A quadcopter's propeller stands on a thin upright shaft with a gear at its lower end. Four are used in each craft, 400,000 a year.

Along the shaft, heights from the ground:
- Gear hub: 38.8 to 44.15 mm, bore 1.52 mm.
- Bushes of oil-filled bronze, bore 1.5 mm: 44.3 to 46.8 mm and 64.2 to 66.7 mm.
- Collar that carries the propeller: foot at 66.85 mm, bore 1.47 mm up to 69.35 mm, then 1.32 mm up to 73.3 mm.

The gear is fitted first; the shaft then goes up through the bushes, and the collar follows from above. Gear and collar are plastic and must not slip at 9 mN·m, the torque with the rotor blocked. The propeller pulls up with 0.4 N, and the gear passes this to the lower bush. Speed is about 4,000 rpm, in humid air. Knocks on the propeller bend the shaft just above the upper bush.

Assembly from below means that the shaft may only get thinner upward, which suits heading from wire. I use 420 stainless: it resists damp and hardens for the bushes.

From the bottom:
- A head of 2.4 × 0.6 mm under the gear's hub. The propeller's pull goes through it, so the gear's press fit carries only torque.
- A knurled seat of 1.6 mm, 0.08 mm over the hub's bore. It stops 0.3 mm below the hub's top, clear of the bush.
- A ground journal of 1.47 mm, which leaves 0.03 mm of play in the bushes.
- A knurled end of 1.4 mm for the collar, up to 73 mm.

The journal runs on to 69.05 mm, 2.2 mm into the collar. Knocks therefore bend the full, smooth diameter at the bush, and the step lies inside the collar's support. Torsion in the thin end is 16 × 9 / (π × 1.4³) = 17 MPa, which is slight.

The part in CadQuery (millimetres):

```python
"""Rotor shaft."""

import cadquery as cq

WHEEL_HUB_FOOT = 38.8
BUSH_BORE = 1.5
BUSH_FLANGE_H = 0.5
SHAFT_D, SHAFT_SEAT_D, SHAFT_END_D, SHAFT_TOP, SHAFT_HEAD_D, SHAFT_HEAD_H = BUSH_BORE - 0.03, 1.6, 1.4, 73, 2.4, 0.6
TUBE_FOOT = 44.8
TUBE_TOP = 66.2
END_FLOAT = 0.3
WHEEL_HUB_TOP = TUBE_FOOT - BUSH_FLANGE_H - END_FLOAT / 2
COLLAR_Z = TUBE_TOP + BUSH_FLANGE_H + END_FLOAT / 2
SHAFT_SEAT_TOP, JOURNAL_TOP = WHEEL_HUB_TOP - 0.3, COLLAR_Z + 2.2


def shaft_profile():
    """Radius and height round the rotor shaft: head, the gear's seat, the journal, which runs on into the collar, and the thinner end for the collar's knurl."""
    head, seat, journal, end = SHAFT_HEAD_D / 2, SHAFT_SEAT_D / 2, SHAFT_D / 2, SHAFT_END_D / 2
    foot = WHEEL_HUB_FOOT - SHAFT_HEAD_H
    return [(0, foot), (head - 0.2, foot), (head, foot + 0.2), (head, WHEEL_HUB_FOOT), (seat, WHEEL_HUB_FOOT), (seat, SHAFT_SEAT_TOP),
            (journal, SHAFT_SEAT_TOP), (journal, JOURNAL_TOP - 0.15), (end, JOURNAL_TOP), (end, SHAFT_TOP - 0.3), (end - 0.17, SHAFT_TOP), (0, SHAFT_TOP)]


result = cq.Workplane("XZ").polyline(shaft_profile()).close().revolve(360, (0, 0, 0), (0, 1, 0))
```
